The head gives this running toy its character: a rhinoceros beetle's, with a long forked horn and a short one above it. It also meets the wall first, with 5 N pushing back on the horn's tip.

Measured from the middle axle (x forward, y left, z up, mm), it sits on a case nose with its roof at z = 9 and its front at x = 27.6. Two pegs, 1.9 across and 3 high, stand on the roof at (24.6, ±5.1). One 1.7 screw comes up between them at y = 0, to z = 14.2. The back cover ends at x = 20.3, 16.4 high in the middle; lap over it there by a few millimetres.

The front wheels sweep 12 around x = 21.6, z = 0, outside y = ±15. Stay behind x = 75 and below z = 27. Children of five will handle it, so no sharp points. We need 200,000 a year.

One ABS moulding takes in head and both horns, so no joint can snap off. The long horn curls down and up again, so the mould halves open sideways; one core from below hollows the head to walls of about 1.5 mm, and one from above forks the horns.

The long horn reaches x = 66. Where its stem is weakest it is 3.3 wide and 2.8 deep, some 18 mm below the tip: 5 N × 18 mm = 90 N mm, about 27 MPa, against roughly 40 for ABS at yield. A 1 mm slot from below runs along it, because a solid stem would sink. The fork's points are rounded to 0.35. A cut that only sloped away outside them would miss the outermost corner on each side: the flared horn would meet it at y = 5.1, where the rounding has barely begun, and stay sharp at about 75°. So the cut turns in under the flare and rounds these corners too; the mould's side halves can form that. The short horn's two points are only 0.55 wide and would be sharp if left square, so their corners are rounded to 0.3 in plan.

Two 2.05 holes fit the pegs, and a 1.35 pilot takes the screw. A rib stands on the case roof and reaches down in front of the nose, with about 0.3 mm of gap, so it backs up the pegs in a hard knock. The rear edge runs back to x = 14.9 in the middle and laps the back cover by 5 mm.

CAD program (CadQuery, mm):

```python
"""Head."""

from math import hypot, radians, tan
import cadquery as cq

SKIN = 1.5
RIB = 1.0
RIB_DRAFT = 0.6
LEAD_IN = 0.3
NOSE_X = 27.6
LOW_ROOF = 9.0
HIGH_ROOF = 13.5
NOSE_SCREW = (24.6, 0)
SCREW_PILOT = 1.35
PEG_H = 3.0
PEG_HOLE = 2.05
BOSS_D = 4.0
HEAD_PEGS = [(NOSE_SCREW[0], y, LOW_ROOF) for y in (5.1, -5.1)]
HEAD_BASE = -3.0
HEAD_ROWS = [(13, 12.4, 13.2, 18.3, 0), (17, 12.4, 13.2, 18.3, 0), (21, 12.4, 13.3, 18.35, 0), (24.5, 12.0, 13.6, 18.4, 0),
             (27, 10.9, 14.4, 18.45, 0), (30, 8.6, 15.9, 18.55, 0), (33, 6.0, 17.2, 18.65, 0), (35.2, 4.6, 17.7, 18.7, 0),
             (38.4, 3.4, 18.0, 18.9, 0), (41.5, 2.75, 18.3, 19.2, 0), (45.5, 2.35, 19.2, 20.1, 0), (50, 2.1, 20.8, 21.8, 0.2),
             (54, 1.9, 22.7, 23.7, 1.3), (58, 1.7, 24.3, 25.3, 3.1), (62, 1.6, 25.0, 26.0, 4.2), (66, 1.55, 25.0, 26.0, 4.4),
             (70, 1.55, 25.0, 26.0, 4.4)]
CHEEK_EDGE = [(24.3, 10.4), (25.6, 8.5), (27.4, 6.7), (29.5, 4.8), (30.8, 2.9), (31.4, 1.2), (32.3, 0.5)]
HORN_UNDER = [(35, 0.6), (39, 0.8), (43.3, 0.7), (47.5, 0.8), (51.8, 1.5), (57.2, 3.1), (60.9, 5.2), (63.4, 7.5), (64.8, 10.0),
              (65.5, 12.7), (65.9, 17.0), (66.0, 24.7)]
HORN_OVER = [(64.0, 24.7), (63.5, 18.0), (63.0, 12.7), (61.9, 10.0), (59.9, 8.0), (57.3, 6.5), (53.6, 5.3), (49.6, 4.9), (45.4, 5.3),
             (41.5, 6.6), (38.4, 8.6), (36.4, 10.9), (35.4, 13.2), (35.1, 15.9), (35.2, 19.1)]
FIN_UNDER = [(35.9, 20.7), (37.5, 21.9), (41, 22.6)]
FIN_TOP = [(20, 17.4), (23, 18.2), (28.2, 19.4), (32, 21.0), (34.6, 22.2), (37.5, 23.4), (40.5, 23.6)]
FIN_PLAN, FIN_NOTCH, FIN_NOTCH_R, FIN_R = [(20, 2.2), (29.5, 1.8), (39.4, 2.15)], 0.8, 2.0, 0.3
HORN_SLOT = [(33.5, 20), (33.7, 13), (35.1, 10), (37.5, 7.4), (40.9, 5.2), (45.2, 3.8), (49.6, 3.4), (53.9, 3.9), (57.9, 5.1),
             (60.8, 6.8), (63.1, 9.2), (64.4, 12.2), (64.9, 15.3)]
HORN_SLOT_W = 1.0  # a thinner blade of steel would break
FIN_CORE = [(29, 16), (33.3, 16), (33.3, 20.1), (29, 18.3)]
HEAD_RIB_X, HEAD_RIB_FOOT = (21.0, 29.2), 6.4
NAPE = [(14.9, 0), (17.2, 1.7), (19.9, 4.2), (22.1, 8.0), (24.3, 11.8), (25.2, 14)]
FORK_X, FORK_R = (62, 68), 0.35
# the cut turns in under each flared side, so that the outermost corners are rounded too
FORK_TOP = [(7.0, 22.0), (4.0, 22.0), (5.0, 23.9), (4.2, 23.9), (3.0, 22.6), (2.35, 23.9), (1.7, 23.9), (0.9, 21.5), (0.3, 21.0)]


def slope(angle):
    return tan(radians(angle))


def inset(points, by):
    """An anticlockwise polygon with all its sides moved inward."""
    moved = []
    for before, point, after in zip(points[-1:] + points[:-1], points, points[1:] + points[:1]):
        a, b = (cq.Vector(p[1] - q[1], q[0] - p[0]).normalized() for p, q in ((before, point), (point, after)))
        corner = cq.Vector(*point) + (a + b) * (by / (1 + a.dot(b)))
        moved.append((corner.x, corner.y))
    return moved


def rib(xs, ys, tip, root, draft=RIB_DRAFT):
    """A drafted prism that has this plan at its tip and grows toward its root."""
    length, width = xs[1] - xs[0], ys[1] - ys[0]
    growth = 2 * abs(root - tip) * slope(draft)
    return (
        cq.Workplane("XY", origin=(sum(xs) / 2, sum(ys) / 2, tip))
        .rect(length, width)
        .workplane(offset=root - tip)
        .rect(length + growth, width + growth)
        .loft(ruled=True)
    )


def span(middle, size):
    return middle - size / 2, middle + size / 2


def turned(at, points):
    return cq.Workplane("XZ", origin=(at[0], at[1], 0)).polyline(points).close().revolve(360, (0, 0, 0), (0, 1, 0))


def boss(at, d, tip, root, draft=RIB_DRAFT):
    """A round boss or core pin, d across at its tip and drafted toward its root."""
    return turned(at, [(0, tip), (d / 2, tip), (d / 2 + abs(root - tip) * slope(draft), root), (0, root)])


def bore(at, d, mouth, end, lead_in=LEAD_IN):
    """A straight hole up along Z with a lead-in at its mouth."""
    return turned(at, [(0, mouth), (d / 2 + lead_in * 0.6, mouth), (d / 2, mouth + lead_in), (d / 2, end), (0, end)])


def arch(half, foot, top, full):
    """Poles of a smooth arch across X, from left to right: fullness 0 is an ellipse, 1 has a flat top."""
    rise, reach = 0.63 + 0.44 * full, 0.52 + 0.48 * full
    left = [(1, 0), (1, rise), (reach, 1.6 - rise / 2)]
    return [(half * u, foot + (top - foot) * v) for u, v in left + [(-u, v) for u, v in left[::-1]]]


def head_loft(rows, lean=0.0):
    """Upright cheeks under a flat arch, which narrow into the horn and flare into its fork."""
    sections = []
    for x, half, shoulder, top, flare in rows:
        side = [(half + (flare if t == 1 else 0), HEAD_BASE + t * (shoulder - HEAD_BASE)) for t in (0, 0.45, 0.69, 0.76, 0.79, 1)]
        left = [(y + (12 - z) * lean, z) for y, z in side]
        right = [(-y, z) for y, z in left[::-1]]
        section = (
            cq.Workplane("YZ", origin=(x, 0, 0))
            .moveTo(*left[0])
            .bezier(left[1:], includeCurrent=True)
            .bezier(arch(left[-1][0], shoulder, top, 1)[1:], includeCurrent=True)
            .bezier(right[1:], includeCurrent=True)
            .close()
        )
        sections.append(section.val())
    return cq.Workplane(obj=cq.Solid.makeLoft(sections))


def head_profile(y):
    """The head's outline from the side, drawn in toward each cheek for draft."""
    back = [(FIN_UNDER[-1][0], 28), (12, 28), (12, 11)]
    points = inset(CHEEK_EDGE + HORN_UNDER + HORN_OVER + FIN_UNDER + back, abs(y) * slope(RIB_DRAFT))
    chin, tip, root = len(CHEEK_EDGE), len(CHEEK_EDGE + HORN_UNDER), len(CHEEK_EDGE + HORN_UNDER + HORN_OVER)
    fin = root + len(FIN_UNDER)
    return (
        cq.Workplane("XZ", origin=(0, y, 0))
        .moveTo(*points[0])
        .spline(points[1:chin], includeCurrent=True)
        .spline(points[chin:tip], includeCurrent=True)
        .lineTo(*points[tip])
        .spline(points[tip + 1:root], includeCurrent=True)
        .spline(points[root:fin], includeCurrent=True)
        .polyline(points[fin:], includeCurrent=True)
        .close()
        .val()
    )


def head_fittings(top):
    """The bosses for two pegs and the nose screw, and the ribs that stand on the case roof and reach down over its nose."""
    fittings = (
        rib(HEAD_RIB_X, span(0, RIB), HEAD_RIB_FOOT, top)
        .cut(rib((0, NOSE_X), span(0, BOSS_D), 0, LOW_ROOF, 0))
        .union(rib(span(NOSE_SCREW[0], RIB), (HEAD_PEGS[1][1], HEAD_PEGS[0][1]), LOW_ROOF, top))
    )
    for x, y, z in (*HEAD_PEGS, (*NOSE_SCREW, LOW_ROOF)):
        fittings = fittings.union(boss((x, y), BOSS_D, z, top))
    return fittings


def head_skin():
    """The head's outside with both horns, before the long one is forked and the head is hollowed."""
    start, middle, end = FIN_PLAN
    # the notch between the short horn's points is just over 1 high, so its core draws without draft
    notch = cq.Workplane("XY").moveTo(end[0] - FIN_NOTCH + FIN_NOTCH_R, 0).circle(FIN_NOTCH_R).extrude(30)
    plan = (
        cq.Workplane("XY")
        .moveTo(*start)
        .threePointArc(middle, end)
        .lineTo(end[0], -end[1])
        .threePointArc((middle[0], -middle[1]), (start[0], -start[1]))
        .close()
        .extrude(30)
        .cut(notch)
        .edges("|Z")
        .edges(">X")
        .fillet(FIN_R)
    )
    fin = (
        cq.Workplane("XZ")
        .moveTo(*FIN_TOP[0])
        .spline(FIN_TOP[1:], includeCurrent=True)
        .lineTo(FIN_TOP[-1][0], 17)
        .lineTo(FIN_TOP[0][0], 17)
        .close()
        .extrude(3, both=True)
        .intersect(plan)
    )
    outline = cq.Workplane(obj=cq.Solid.makeLoft([head_profile(y) for y in (-14, 0, 14)], True))
    nape = (
        cq.Workplane("XY")
        .moveTo(*NAPE[0])
        .spline(NAPE[1:], includeCurrent=True)
        .lineTo(10, NAPE[-1][1])
        .lineTo(10, 0)
        .mirrorX()
        .extrude(30)
    )
    return head_loft(HEAD_ROWS).union(fin).intersect(outline).cut(nape).union(head_fittings(HIGH_ROOF))


def head_room():
    """The hollow of the head, which runs out as a slot under the horn, round its bosses and ribs."""
    rows = []
    for before, (x, half, shoulder, top, _), after in zip(HEAD_ROWS[:1] + HEAD_ROWS, HEAD_ROWS, HEAD_ROWS[1:] + HEAD_ROWS[-1:]):
        steep = hypot(1, (after[1] - before[1]) / (after[0] - before[0]))
        rows.append((x, max(half - SKIN * steep, HORN_SLOT_W / 2), min(shoulder - 0.8, top - SKIN - 0.8), top - SKIN, 0))
    below = (
        cq.Workplane("XZ")
        .moveTo(*HORN_SLOT[0])
        .lineTo(*HORN_SLOT[1])
        .spline(HORN_SLOT[2:], includeCurrent=True)
        .polyline([(FORK_X[1], HORN_SLOT[-1][1]), (FORK_X[1], -2), (14, -2), (14, HORN_SLOT[0][1])], includeCurrent=True)
        .close()
        .extrude(14, both=True)
    )
    fin_core = cq.Workplane("XZ").polyline(FIN_CORE).close().extrude(RIB / 2, both=True)
    room = head_loft(rows, slope(RIB_DRAFT)).intersect(below).union(fin_core).cut(head_fittings(20))
    for x, y, z in HEAD_PEGS:
        room = room.union(bore((x, y), PEG_HOLE, z, z + PEG_H + 0.5))
        room = room.union(boss((x, y), PEG_HOLE - 0.2, z + 7, z + PEG_H))
    return room.union(bore(NOSE_SCREW, SCREW_PILOT, LOW_ROOF, LOW_ROOF + 8))


def horn_notches():
    """What forks the long horn, and rounds its four points."""
    comb = [(-y, z) for y, z in FORK_TOP] + FORK_TOP[::-1]
    low, high = span(FORK_TOP[2][1], 0.1)
    section = (
        cq.Sketch()
        .polygon([*comb, (7.2, 32), (-7.2, 32), comb[0]])
        .vertices(cq.selectors.BoxSelector((-8, low, -1), (8, high, 1)))
        .fillet(FORK_R)
    )
    return cq.Workplane("YZ", origin=(FORK_X[0], 0, 0)).placeSketch(section).extrude(FORK_X[1] - FORK_X[0])


result = head_skin().cut(head_room()).cut(horn_notches())
```
